Coils are wound by needle directly onto the twelve teeth of a servo motor's core, and this part guides and insulates the wire where it crosses a tooth's end. Both ends of every tooth need one: 72,000 a year.

Distances are from the motor's axis. The tooth is 7 mm wide, and the coil lies on it between 27.5 and 40 mm. Its head builds up to 6.1 mm above the core at the inner end and 9.3 mm at the outer. A 2.5 mm hole in the core lies at 40.7 mm. The rotor, 25.5 mm in radius, passes through the bore. Neighbouring teeth stand 30° apart, and the needle needs 2.2 mm between their insulators. Paper slot liners stand 2.5 mm out of the core beside the tooth. Coil heads reach about 120 °C.

PPS with 40% glass stays stiff at 120 °C under a tight winding, and injection moulding forms the whole shape in one shot at 72,000 a year.

A saddle as wide as the tooth lifts the wire 3.5 mm off the core, and its R1 edges spare the enamel. A cheek at each end keeps the coil from sliding off. The inner one is 7 mm high, the outer one 10 mm, each above the coil beside it. Their widths, 11.6 and 19 mm, leave about 2.5 mm to the neighbours for the needle. The inner cheek starts at 26.1 mm, clear of the rotor by 0.6 mm.

The saddle is hollow underneath, so its sides and roof stay near 1.4 mm. Its outer end, which carries the peg, is 2.9 mm thick and cools last; a slight sink there does no harm. A tapered peg 2.5 mm long drops into the core's hole with 0.2 mm of play at its root. It places the part but does not grip, so a drop of glue under the saddle's walls holds the part until the first turns clamp it.

CAD program (build123d, mm):

```python
"""Tooth insulator. A saddle with two cheeks on the end of a tooth; X runs outward from the motor's axis, z = 0 is the stack's end."""

import math
from build123d import *

TOOTH_W = 7
TIP_BACK = 27.5
YOKE_FACE = 40
PEG_AT = 40.7
PEG_D = 2.3
PEG_L = 2.5
SADDLE_H, SADDLE_R, INSULATOR_WALL, CHEEK_ROOT_R = 3.5, 1, 1.4, 0.4
INNER_CHEEK, OUTER_CHEEK = (11.6, 7), (19, 10)  # width and height
ON_BASE = (Align.CENTER, Align.CENTER, Align.MIN)
UNDER_TOP = (Align.CENTER, Align.CENTER, Align.MAX)


def lean(height, angle):
    """How far a drafted wall moves in over its height."""
    return height * math.tan(math.radians(angle))


def outline(corners, plane=Plane.XY):
    """A face through corners (u, v), or (u, v, radius) where a corner is rounded."""
    with BuildSketch() as flat:
        with BuildLine():
            Polyline([c[:2] for c in corners], close=True)
        make_face()
        for u, v, radius in (c for c in corners if len(c) == 3):
            fillet(flat.vertices().sort_by_distance((u, v, 0))[0], radius)
    return plane * flat.sketch.face()


with BuildPart() as insulator:
    half, top = TOOTH_W / 2, TOOTH_W / 2 - lean(SADDLE_H, 1)
    extrude(outline([(-half, 0), (half, 0), (top, SADDLE_H, SADDLE_R), (-top, SADDLE_H, SADDLE_R)], Plane.YZ.offset(TIP_BACK - 0.5)),
            YOKE_FACE - TIP_BACK + 1, dir=(1, 0, 0))
    for middle, (width, height) in ((TIP_BACK - INSULATOR_WALL / 2, INNER_CHEEK), (YOKE_FACE + INSULATOR_WALL / 2, OUTER_CHEEK)):
        with BuildSketch():
            with Locations((middle, 0)):
                RectangleRounded(INSULATOR_WALL, width, 0.5)
        extrude(amount=height, taper=1)
        fillet(insulator.edges(Select.NEW).filter_by_position(Axis.Z, 0.1, height), CHEEK_ROOT_R)
    with BuildSketch():
        with Locations(((TIP_BACK + YOKE_FACE) / 2 - 0.5, 0)):
            RectangleRounded(YOKE_FACE - TIP_BACK - 2, TOOTH_W - 2 * INSULATOR_WALL, 0.8)
    extrude(amount=SADDLE_H - INSULATOR_WALL + 0.1, taper=3, mode=Mode.SUBTRACT)
    fillet(insulator.edges(Select.LAST).group_by(Axis.Z)[-1], CHEEK_ROOT_R)
    with Locations((PEG_AT, 0, 0)):
        Cone(PEG_D / 2, PEG_D / 2 - 0.2, SADDLE_H - 0.5, align=ON_BASE)
        Cone(PEG_D / 2 - 0.1, PEG_D / 2, PEG_L, align=UNDER_TOP)

result = insulator.part
```
